Inside a quick-disconnect wrist, this part holds twenty 4 mm balls out in the forearm socket's groove, and lets them sink when it is turned 9 degrees. From the wrist's lower end, the balls' centres lie at 6.8 mm, on a 19.2 mm radius when locked, and they must sink at least 0.7 mm; a bronze face lies below at 4.7 mm, a 29.97 mm spigot inside, a 34.8 mm cage bore outside, and a nylon ring above at 11.6 mm turns the part by four dogs, 3 mm wide, that reach down to 10.1 mm, each midway between two balls when locked. A 23 kg bag presses each ball inward with about 12 N, and we build 150 wrists a year.

Small balls on a narrow track call for a hard surface, so I use 420 stainless, turned and fluted on a stub, parted off, hardened, and ground on its lands. The outside is 34.4 mm, which is where the balls' inner sides stand when locked. The bore is 30.6 mm, free of the spigot.

Twenty flutes lie half a pitch from the balls. They are 0.8 mm deep, so the balls sink flush with 0.1 mm to spare, and 1.1 mm of wall remains behind them. Their flanks rise at 25 degrees, so turning the ring back lifts the balls without a step. About 1.5 mm of land is left under each ball.

Four slots, 3.2 mm wide, take the dogs. They are cut from the top at flutes and end at 9.9 mm, over the balls' highest point of 8.8 mm, so they don't touch the running track.

CAD program (build123d, mm):

```python
"""Race ring."""

import math
from functools import cache
from build123d import *

LEAD_IN = 0.3
PRINT_PLAY = 0.2  # round whatever a sintered piece slips over
SEAT_Z = 11.4
BALLS = 20
BALL_D = 4
BALL_R = 19.2
BALL_TURN = 5
BEARING_TOP = 4.7
RACE_D, RACE_BORE, RELEASE, FLUTE_DEEP, FLUTE_R, FLUTE_FLANK = 2 * BALL_R - BALL_D, 30.6, 180 / BALLS, 0.8, 2.1, 25
DOGS = 4
DOG_W = 3
DOG_DEEP = 1.5
CUT = Mode.SUBTRACT


def way(angle, length=1.0, start=(0, 0)):
    """A point in the XY plane, at an angle from +Y toward +X."""
    return start[0] + length * math.sin(math.radians(angle)), start[1] + length * math.cos(math.radians(angle))


def outline(points):
    """A face through these corners, in any order of turning."""
    area = sum(a[0] * b[1] - a[1] * b[0] for a, b in zip(points, [*points[1:], points[0]]))
    return Face(Wire.make_polygon(points if area > 0 else points[::-1]))


def disc(radius, at=(0, 0)):
    return Face(Wire.make_circle(radius, Plane((*at, 0))))


def prism(shape, plane, start, end):
    """A sketch or face, drawn on that plane, from start to end along the plane's normal."""
    solids = [Solid.extrude(plane.offset(start) * face, plane.z_dir * (end - start)) for face in shape.faces()]
    return solids[0] if len(solids) == 1 else Compound(solids)


def upright(shape, start, end):
    return prism(shape, Plane.XY, start, end)


def turned(profile):
    """A solid about Z from corners (diameter, z)."""
    return Solid.revolve(Plane.XZ * outline([(d / 2, z) for d, z in profile]), 360, Axis.Z)


def broken(profile, *corners, by=LEAD_IN):
    """A turned profile with these corners chamfered."""
    out = []
    for k, (d, z) in enumerate(profile):
        if k in corners:
            for other in (profile[k - 1], profile[(k + 1) % len(profile)]):
                f = by / math.hypot((other[0] - d) / 2, other[1] - z)
                out.append((d + (other[0] - d) * f, z + (other[1] - z) * f))
        else:
            out.append((d, z))
    return out


RACE_PROFILE = broken([(RACE_BORE, BEARING_TOP), (RACE_D, BEARING_TOP), (RACE_D, SEAT_Z), (RACE_BORE, SEAT_Z)], 1)
BALL_ANGLES = [BALL_TURN - 90 + 360 * k / BALLS for k in range(BALLS)]


@cache
def race_outline(stock=0.0):
    root = RACE_D / 2 - FLUTE_DEEP + FLUTE_R
    flanks = [way(270 + side * FLUTE_FLANK, FLUTE_R, (root, 0)) for side in (-1, 1)]
    flute = disc(FLUTE_R, (root, 0)) + outline([flanks[0], way(180 - FLUTE_FLANK, 1.7, flanks[0]), way(FLUTE_FLANK, 1.7, flanks[1]), flanks[1]])
    with BuildSketch() as race:
        Circle(RACE_D / 2 + stock)
        add([Rot(0, 0, angle - RELEASE) * flute for angle in BALL_ANGLES], mode=CUT)
    return race.sketch


def dog_slots(gap=0.0):
    half = DOG_W / 2 + gap
    return [Rot(0, 0, BALL_ANGLES[0] - RELEASE + 360 * k / DOGS) * outline([(12, -half), (21, -half), (21, half), (12, half)]) for k in range(DOGS)]


with BuildPart() as race:
    add(turned(RACE_PROFILE))
    add(upright(race_outline(), 0, SEAT_Z), mode=Mode.INTERSECT)
    add([upright(slot, SEAT_Z - DOG_DEEP, SEAT_Z) for slot in dog_slots(PRINT_PLAY / 2)], mode=CUT)

result = race.part
```
